Each end of a servo's most loaded gear shaft needs a bearing in the aluminium case.

- Shaft: hardened and ground, Ø1.59, entering 1.9 mm, with a 0.1 mm chamfer on its end. It reverses constantly, at up to 400 rpm, in grease.
- Seat: a blind Ø2.5 hole, 2 mm deep at one end of the shaft and 1.62 mm at the other, where the bearing may stand 0.38 mm proud. The same part must serve both.
- The wall beside one seat is only 0.45 mm thick and must not bulge.
- Radial load: up to 150 N at stall.
- In the deeper seat the gear's Ø2.34 shoulder runs against the open end; in the other a Ø2.5 thrust washer lies on it.
- Shaft play about 0.01 mm, since it shows at the servo's arm.
- 10,000 a year, two per servo.

Of the 1.9 mm that the shaft enters, the bore's countersink and the shaft's own chamfer leave 1.7 mm to carry. With 150 N on 1.6 × 1.7 mm the pressure is 55 MPa, at low speed and in grease. Phosphor bronze suits that, and a ball bearing for this shaft would not fit a 2.5 mm seat.

The bush is turned from rod, 2 mm long with a 1.6 mm bore, which gives the 0.01 mm of play. The outside is 2.515 mm: a grip of 0.015 mm, kept small for the thin wall and helped by retaining compound. Pressing squeezes the bore, so it is sized once more in place.

The two ends differ. The outer edge of the one that goes in first has a 0.1 mm chamfer to start it in the seat. The bore is countersunk by 0.1 mm at the other, where the shaft enters; the flat face left round it takes the gear's shoulder or the washer.

The model, in CadQuery:

```python
"""Bush. Carries an end of the gear shaft; its bore is sized once more after pressing"""

import cadquery as cq

BORE_B = 1.6
LEAD_IN = 0.1
BUSH_D = 2.5
BUSH_L = 2
CASE_GRIP = 0.015  # the bush goes in with retaining compound; more would bulge the thin wall beside one seat

bush = (
    cq.Workplane("XY")
    .circle((BUSH_D + CASE_GRIP) / 2)
    .extrude(BUSH_L)
    .faces("<Z")
    .edges()
    .chamfer(LEAD_IN)
    .faces(">Z")
    .workplane(origin=(0, 0, BUSH_L))
    .cskHole(BORE_B, BORE_B + 2 * LEAD_IN, 90)
)

result = bush
```
